- Keeps a welding hose beside a robot's forearm, while the hose slides to and fro as the arm moves.
- Forearm: aluminium tube, 79 mm outside, 3.5 mm wall, with two M3 threads 12 mm apart along it.
- Hose: 30 mm rubber, parallel to the forearm, its axis 68 mm from the tube's axis. Its end plug is 48 mm thick and can't be pulled through.
- A separate cap closes the outer half round the hose. It meets this part in the plane through the hose's axis, and is held by two 2.2 x 9.5 mm tapping screws, 19.25 mm to each side of that axis, which enter 5.5 mm deep.
- Load: the hose pulls sideways with 100 N.
- 300 a year, near welding dust.

The plug is thicker than the hose, so the ring has to open. This part is the half toward the arm, with the stem that carries it.

The bore is 32 mm, 1 mm clear of the hose all round, and its edges are rounded by 2 mm so they don't cut the rubber. The ring is 26 mm long and 6.5 mm thick.

The stem is 16 x 22 mm and ends in a saddle that fits the tube. 100 N at 28.5 mm from the tube bend it with about 3 MPa. Two M3 x 12 screws go in through the open ring. Their seats lie 8.2 mm above the tube, so the screws fill its wall, and their heads stay more than 1 mm below the bore.

Holes of 1.7 mm take the cap's tapping screws. I print it in PA12, which slides well on rubber and needs no mould.

The part in build123d (millimetres):

```python
"""Hose guide."""

from collections import namedtuple
from math import radians, tan
from build123d import *

PITCH = {2: 0.4, 2.5: 0.45, 3: 0.5, 4: 0.7, 5: 0.8, 6: 1, 8: 1.25, 10: 1.5, 12: 1.75, 20: 1.5, 22: 1, 25: 1.5, 33: 2}  # ISO 261; from M20 on, the fine threads of panel fittings
DRILL_POINT = 118
FORE_TUBE = (79, 72)
ELBOW_L = 75
GUIDE_S, GUIDE_H, GUIDE_D, GUIDE_BORE, GUIDE_W, GUIDE_STEM = 190, 68, 45, 32, 26, (16, 22)  # hose guide on the forearm
Drill = namedtuple("Drill", "at along d depth tap sink seat ream", defaults=(0, 0, None, False))  # tap: thread depth; sink: countersink; seat: counterbore (d, depth)


def chamfered(points):
    """The corners of a turned section, given as (diameter, z) or (diameter, z, chamfer), as (radius, z)."""
    plain, corners = [Vector(p[0] / 2, p[1]) for p in points], []
    for k, point in enumerate(points):
        sides = (plain[k - 1], plain[(k + 1) % len(plain)])
        corners += [plain[k] + (side - plain[k]).normalized() * point[2] for side in sides] if len(point) > 2 else [plain[k]]
    return [(corner.X, corner.Y) for corner in corners]


def turned(points):
    """The half section of a round piece, to revolve about Z."""
    return Face(Wire.make_polygon([(r, 0, z) for r, z in chamfered(points)]))


def outline(points, plane=Plane.XY):
    """A face through corners (x, y) or (x, y, fillet radius), laid on a plane."""
    face = Face(Wire.make_polygon([p[:2] for p in points]))
    for p in points:
        if len(p) > 2:
            face = face.fillet_2d(p[2], [face.vertices().sort_by_distance((p[0], p[1], 0))[0]])
    return plane.location * (face if face.normal_at().Z > 0 else -face)


def tapped_through(at, along, d, wall):
    return Drill(at, along, d, wall + 3.6 * PITCH[d], tap=wall + 2 * PITCH[d])


def drill(holes):
    """Hole feature: plain, tapped, countersunk or counterbored, ending in the drill's point; with no depth, the countersink's cone alone."""
    cutters = []
    for h in holes:
        core = h.d - PITCH[h.d] if h.tap else h.d
        mouth = [(h.sink, -0.01), (h.sink, 0), (h.d, (h.sink - h.d) / 2)] if h.sink else [(h.seat[0], 0), h.seat, (h.d, h.seat[1])] if h.seat else [(h.d, 0)]
        thread = [(h.d, h.tap), (core, h.tap)] if h.tap else []
        bottom = [*thread, (core, h.depth), (0, h.depth + core / 2 / tan(radians(DRILL_POINT / 2)))]
        section = turned([(0, mouth[0][1]), *(mouth + bottom if h.depth else mouth[:2] + [(0, h.sink / 2)])])
        cutters.append(Plane(h.at, z_dir=h.along).location * Solid.revolve(section, 360, Axis.Z))
    add(cutters, mode=Mode.SUBTRACT)


def clearance(d):
    return {2: 2.4, 2.5: 2.9, 3: 3.4, 4: 4.5}[d]


def forearm_holes():
    return [tapped_through((FORE_TUBE[0] / 2, 0, GUIDE_S - ELBOW_L + z), (-1, 0, 0), 3, 4) for z in (-6, 6)]


def hose_guide_holes():
    return [Drill((GUIDE_H, 0, h.at[2] + ELBOW_L - GUIDE_S), (-1, 0, 0), clearance(3), GUIDE_H, seat=(6, GUIDE_H - FORE_TUBE[0] / 2 - 8.2)) for h in forearm_holes()]


def guide_cap_holes():
    return [Drill((GUIDE_H + GUIDE_D / 2, s * (GUIDE_D + GUIDE_BORE) / 4, 0), (-1, 0, 0), 2.5, GUIDE_D / 2, seat=(4.6, GUIDE_D / 2 - 4)) for s in (-1, 1)]


def guide_half(side):
    """The lower (-1) or upper half of the ring that the hose slides in."""
    section = outline([(d / 2, s * GUIDE_W / 2, 2) for d, s in ((GUIDE_BORE, -1), (GUIDE_D, -1), (GUIDE_D, 1), (GUIDE_BORE, 1))], Plane.XZ)
    return Pos(GUIDE_H, 0) * Solid.revolve(section.rotate(Axis.Z, -90 * side), 180, Axis.Z)


with BuildPart() as guide:
    with BuildSketch():
        Rectangle(GUIDE_H, GUIDE_STEM[0], align=(Align.MIN, Align.CENTER))
        with Locations((GUIDE_H, 0)):
            Circle(GUIDE_BORE / 2 + 1, mode=Mode.SUBTRACT)
        Circle(FORE_TUBE[0] / 2, mode=Mode.SUBTRACT)
    extrude(amount=GUIDE_STEM[1] / 2, both=True)
    add(guide_half(-1))
    drill(hose_guide_holes() + [Drill((GUIDE_H, h.at[1], 0), h.along, 1.7, 6.2) for h in guide_cap_holes()])

result = guide.part
```
